This part closes a flat gearbox that turns a robot vacuum's side brush, and it carries the motor on top. Take the spindle's axis as x 0, with the motor towards +x and the case's rim as z 0.

Inside, the case follows three circles: 30.8 mm at x 0, 29.8 at x 17 and 23.4 at x 33.5, blended by 4 mm radii. Its wall is 1.5 mm.

- The spindle ends in a 3.2 mm journal that reaches z 1.8, with a 0.3 mm chamfer at its tip.
- A compound gear turns on a fixed 2 mm pin at x 17; the gear's top is at z −2 and the pin ends at z 1.2.
- The motor stands at x 33.5, shaft down. It has a 6.4 mm boss and two M2 holes 17 mm apart, across x.
- Screws of 2.2 mm pass down at (9, ±18) and (49.5, 0) into the chassis.

A jammed brush puts 0.07 N·m on the spindle, whose gear has a 14.5 mm pitch radius. Hair and dust are everywhere. Yearly need: 200,000.

The jam gives 0.07 / 0.0145 = 4.8 N at the spindle's teeth, and their 20° pressure angle makes that 4.8 / cos 20° = 5.1 N on its bearings. The chamfers at the hole's mouth and the journal's tip leave 1.8 − 2 × 0.3 = 1.2 mm to bear. Even if the upper journal took all of the load, the pressure would be 5.1 / (3.2 × 1.2) = 1.3 MPa. That is low enough for the shaft to run in the cover itself, so I mould it in PA6 and save a bush.

The plate is 1.8 mm thick and follows the case's outer edge, with three lugs for the screws. The spindle's hole is 3.4 mm and closed above by a raised boss, which keeps dust out. A post below holds the last 3.05 mm of the gear's pin, and a second boss backs its hole. The post ends 0.15 mm above the gear and keeps it from climbing.

The motor's boss centres in a 6.5 mm hole, with two 2.2 mm holes for its screws. A lip 1.2 mm deep drops inside the case to locate the cover and block dust; it is interrupted beside the motor. Everything draws straight, so an open-and-shut mould does it.

The model, in FreeCAD:

```python
"""Brush cover. Here z 0 lies 27 mm below the case's rim."""

import math
import FreeCAD as App
import Part
from FreeCAD import Vector

RIB_DRAFT = 0.6
SMALL_CLEAR = 2.4
MODULE = 0.5
PINION_TEETH = 10
GEAR_L = 6.6
PIN_D = 2
CAN_BOSS_D = 6.4
CAN_HOLES = 17
BRUSH_GEAR_TEETH = (56, 10)
SPINDLE_TEETH = 58
BRUSH_GEAR_S = MODULE * (SPINDLE_TEETH + BRUSH_GEAR_TEETH[1]) / 2
BRUSH_MOTOR_S = BRUSH_GEAR_S + MODULE * (BRUSH_GEAR_TEETH[0] + PINION_TEETH) / 2
GEARBOX_Z = 16.5
GEARBOX_TOP = 27
GEARBOX_WALL = 1.5
GEARBOX_LID = 1.8
GEARBOX_SCREWS = [(9, 18), (9, -18), (49.5, 0)]
SIDES = (-1, 1)  # either side of the x axis


def slope(angle):
    return math.tan(math.radians(angle))


def stadium(length, width, at=(0, 0), turn=0):
    r = width / 2
    h = length / 2 - r
    face = Part.Face(Part.Wire([
        Part.LineSegment(Vector(-h, -r, 0), Vector(h, -r, 0)).toShape(),
        Part.Arc(Vector(h, -r, 0), Vector(h + r, 0, 0), Vector(h, r, 0)).toShape(),
        Part.LineSegment(Vector(h, r, 0), Vector(-h, r, 0)).toShape(),
        Part.Arc(Vector(-h, r, 0), Vector(-h - r, 0, 0), Vector(-h, -r, 0)).toShape(),
    ]))
    face.rotate(Vector(0, 0, 0), Vector(0, 0, 1), turn)
    return face.translated(Vector(at[0], at[1], 0))


def prism(face, z0, z1):
    """The face at z0, extruded to z1."""
    return face.translated(Vector(0, 0, z0)).extrude(Vector(0, 0, z1 - z0))


def turned(profile, at=(0, 0)):
    """A profile of radii and heights, revolved about an upright axis."""
    points = [Vector(r, 0, z) for r, z in profile]
    face = Part.Face(Part.makePolygon(points + points[:1]))
    solid = face.revolve(Vector(0, 0, 0), Vector(0, 0, 1), 360)
    return solid.translated(Vector(at[0], at[1], 0))


def posts(points, diameter, z0, z1, draft=RIB_DRAFT):
    """Bosses or core pins from z0 to z1."""
    tip = diameter / 2 - abs(z1 - z0) * slope(draft)
    return [turned([(0, z0), (diameter / 2, z0), (tip, z1), (0, z1)], point) for point in points]


def bores(points, diameter, z0, z1, lead=0.3):
    """Holes that open at z0 with a lead-in chamfer."""
    way = math.copysign(1, z1 - z0)
    profile = [(0, z0), (diameter / 2 + lead, z0), (diameter / 2, z0 + way * lead), (diameter / 2, z1), (0, z1)]
    return [turned(profile, point) for point in points]


def motor_holes(at=(0, 0)):
    return [(at[0], at[1] + side * CAN_HOLES / 2) for side in SIDES]


SPINDLE_GEAR_Z = GEARBOX_Z + GEARBOX_WALL + 0.6
BRUSH_GEAR_TOP = SPINDLE_GEAR_Z - 0.2 + GEAR_L


def gearbox_plan(grow=0):
    """Three circles in a row, with fillets where they meet."""
    circles = [(s, diameter / 2 + grow) for s, diameter in ((0, 30.8), (BRUSH_GEAR_S, 29.8), (BRUSH_MOTOR_S, 23.4))]
    r = 4 - grow
    fillets = []
    for (s0, r0), (s1, r1) in zip(circles, circles[1:]):
        gap = s1 - s0
        x = ((r0 + r) ** 2 - (r1 + r) ** 2 + gap ** 2) / (2 * gap)
        centre = Vector(s0 + x, math.sqrt((r0 + r) ** 2 - x ** 2), 0)
        start = centre + (Vector(s0, 0, 0) - centre).normalize() * r
        end = centre + (Vector(s1, 0, 0) - centre).normalize() * r
        fillets.append((start, centre - Vector(0, r, 0), end))
    first, second = fillets
    upper = [first, (first[2], Vector(circles[1][0], circles[1][1], 0), second[0]), second]
    lower = [tuple(Vector(p.x, -p.y, 0) for p in reversed(arc)) for arc in reversed(upper)]
    right = (upper[-1][2], Vector(circles[2][0] + circles[2][1], 0, 0), lower[0][0])
    left = (lower[-1][2], Vector(circles[0][0] - circles[0][1], 0, 0), upper[0][0])
    arcs = upper + [right] + lower + [left]
    return Part.Face(Part.Wire([Part.Arc(*arc).toShape() for arc in arcs]))


def gearbox_lugs():
    return [stadium(9.5, 6, (x - 1.75 * (y == 0), y - math.copysign(1.75, y) * (y != 0)), 90 * (y != 0)) for x, y in GEARBOX_SCREWS]


top, motor = GEARBOX_TOP + GEARBOX_LID, (BRUSH_MOTOR_S, 0)

lid = prism(gearbox_plan(GEARBOX_WALL), GEARBOX_TOP, top)
lugs = [prism(lug, GEARBOX_TOP, top) for lug in gearbox_lugs()]

rim = prism(gearbox_plan(-0.15), GEARBOX_TOP - 1.2, GEARBOX_TOP)
rim = rim.cut(prism(gearbox_plan(-1.15), GEARBOX_TOP - 1.2, GEARBOX_TOP))
rim = rim.cut(Part.makeBox(9, 40, top, Vector(BRUSH_MOTOR_S - 5, -20, 0)))

bosses = posts([(BRUSH_GEAR_S, 0)], 4.4, GEARBOX_TOP, BRUSH_GEAR_TOP + 0.15)
bosses += posts([(0, 0), (BRUSH_GEAR_S, 0)], 6, top, top + 1.4)

cover = lid.multiFuse(lugs + rim.Solids + bosses).removeSplitter()

holes = bores([(BRUSH_GEAR_S, 0)], PIN_D + 0.05, BRUSH_GEAR_TOP + 0.15, top - 0.3, 0.2)
holes += bores([(0, 0)], 3.4, GEARBOX_TOP, top + 0.2)
holes += bores([motor], CAN_BOSS_D + 0.1, top, GEARBOX_TOP)
holes += posts(motor_holes(motor), 2.2, top, GEARBOX_TOP, 0)
holes += posts(GEARBOX_SCREWS, SMALL_CLEAR, top, GEARBOX_TOP, 0)

result = cover.cut(holes).removeSplitter()
Part.show(result)
```
